The track frame of a snow rover hangs from its hub on two sloping legs. Each leg is a pair of parallel 3 mm steel plates. When the rover turns on the spot, the snow pushes sideways on the track, and the plates of a leg must then bend as one. This part ties them together in the shorter leg.

- The facing sides of the plates are 78 mm apart.
- Two steel tubes cross between the plates, square to them. One is 75 mm in diameter. The other is 28 mm, with its centre 130 mm along and 150 mm below that of the first.
- The side force is 650 N per track, shared by two legs.
- Both tubes stand in holes 0.3 mm larger than themselves and are welded to the plates all round, with a bead in each corner.
- Meltwater must not be trapped. Twelve a year.

Two thin plates bend easily sideways. Joined by a web on edge between them, they become the flanges of a beam, and the web carries the shear in its own plane. This leg takes 325 N. Across the web's narrowest width of 68 mm, at 2 mm thick, that is 2.4 MPa, so thickness is a matter of welding and handling, not of strength.

The tube centres are 198.5 mm apart. Less both radii, that leaves 146.99 mm. Each tube can sit 0.15 mm off centre in its hole, and laser cutting strays by another 0.1 mm, 0.4 mm in all. A web of 146.9 mm would have only 0.09 mm of play, and could be 0.31 mm too long to drop in. So the web is 146.5 mm long; the welds bridge the gap. Its width is the full 78 mm.

All four corners are clipped by 5 mm. This clears the beads round the tubes and leaves openings for water. The web is laser cut from S355 sheet, stays flat, and is welded to both tubes and both plates.

The part in CadQuery (millimetres):

```python
"""Short leg web, drawn flat about its own middle: x runs along the leg from tube to tube, y from plate to plate."""

import math
import cadquery as cq

HUB_Z = 350
PIVOT_HOUSING_D = 75
STRUTS = [(-130, 200), (175, 200)]
KEEL_GAP = 50
KEEL_T = 3
A_PLATE_W = 106
STRUT_D = 28
WEB_T = 2
WEB_PLAY = 0.4  # the tubes stand loose in their holes until they are welded, and laser cutting strays
LEG_WEBS = [((0, HUB_Z, PIVOT_HOUSING_D), (*at, STRUT_D)) for at in STRUTS]  # each runs between two tubes: place along the track, height above the ground, diameter


def web_length(ends):
    (*a, a_d), (*b, b_d) = ends
    return math.floor(10 * (math.dist(a, b) - (a_d + b_d) / 2 - WEB_PLAY)) / 10


LEG_WEB_W = A_PLATE_W - KEEL_GAP / 2 - KEEL_T
ends = LEG_WEBS[0]
width = LEG_WEB_W

plate = cq.Workplane("XY").box(web_length(ends), width, WEB_T).edges("|Z").chamfer(5)

result = plate
```
